- Job: the floor of the link between a carrier's boom and a felling head. The boom's ears stand on it; the head's swing lugs hang under it.
- Datum: the centre of the hose passage; u is fore and aft, w is across.
- Above: two 25 mm ears, from w = 70 to 95 on each side and u = -150 to 256. A sloping hose guide, 250 mm wide, joins the top edge at u = -150.
- Below: two 40 mm lugs, 234 mm wide, at u = 105 to 145 on each side. Two stop blocks reach out to u = 225 and w = 123. Damper lugs cover w = 82 to 122 near u = 0.
- Two 36 mm hoses pass at w = 40 on each side, with a 20 mm hose and a 12 mm cable between them. All move as the head swings.
- Load: 34 kN hanging from the two lugs.
- Outdoors, -25 to 50 °C; 60 a year.

Ears, lugs and stops meet this part on two flat faces, so it is one piece of plate, plasma-cut from S355 and welded. It measures 412 × 250 mm, which carries the ears, the lugs and both stops.

The hose opening is 130 × 140 mm with 22 mm corners. Its sides lie flush with the ears at w = 70, and the 36 mm hoses, which reach w = 64 in a 48 mm spiral wrap, keep 6 mm there while the head hangs straight.

They don't keep it when the head swings. At the full 25° to one side, a hose leaves its fitting at w = 8, 198 mm below this plate, and points at w = 8 + 198 × tan 25° = 100. The opening's side stops it at w = 70, so a moving pressure hose rubs there; on an edge broken by only 0.5 mm it could wear through and burst. The opening therefore has a 5 mm radius all round, on both faces. The spiral wrap is asked of the hoses' designer, from the hose guide down to the fittings; it takes the wear that is left, and is renewed when worn.

The upper radius runs 5 mm in under the ears. There it is the groove for their weld, which fills it and is ground flush, so that the hoses meet no gap.

Beside the opening only 2 × 55 mm of plate is left. If the ears gave no help, 34 kN in the middle of the 250 mm between the lugs would bend it with 2.1 kN m. At 40 mm thick the section modulus is 110 × 40² / 6 = 29,300 mm³, of which the radii take 400, so the stress is 73 MPa. The ears cross directly over the lugs, so the real figure is lower.

The outer edges are broken by 0.5 mm for hands and paint, except where the hose guide's weld lies.

The model, in CadQuery:

```python
"""Adapter base."""

import cadquery as cq

EDGE_BREAK = 0.5  # ground on the open cut edges of large plates; small ones are tumbled
ADAPTER_T = 40
ADAPTER_U = (-150, 262)
ADAPTER_W = 125
HOSE_WAY = (130, 140)
HOSE_WAY_EDGE = 5  # radius of the edges that the hoses rub on; the ears' weld fills it where they stand over it

# Chamfers the plate's outline on both faces, but for the edge that lies in a weld
part = (
    cq.Workplane("XY", origin=(ADAPTER_U[0], 0, 0))
    .box(ADAPTER_U[1] - ADAPTER_U[0], 2 * ADAPTER_W, ADAPTER_T, centered=(False, True, False))
    .edges("|Z and >X")
    .fillet(10)
    .faces("|Z")
    .edges("not (<X and >Z)")
    .chamfer(EDGE_BREAK)
)

# the hose way is rounded instead
hose_way = cq.Workplane("XY").rect(*HOSE_WAY).extrude(ADAPTER_T).edges("|Z").fillet(22)
part = (
    part.cut(hose_way)
    .faces("|Z")
    .edges(
        cq.selectors.BoxSelector(
            (-HOSE_WAY[0] / 2 - 1, -HOSE_WAY[1] / 2 - 1, -1),
            (HOSE_WAY[0] / 2 + 1, HOSE_WAY[1] / 2 + 1, ADAPTER_T + 1),
        )
    )
    .fillet(HOSE_WAY_EDGE)
)

result = part
```
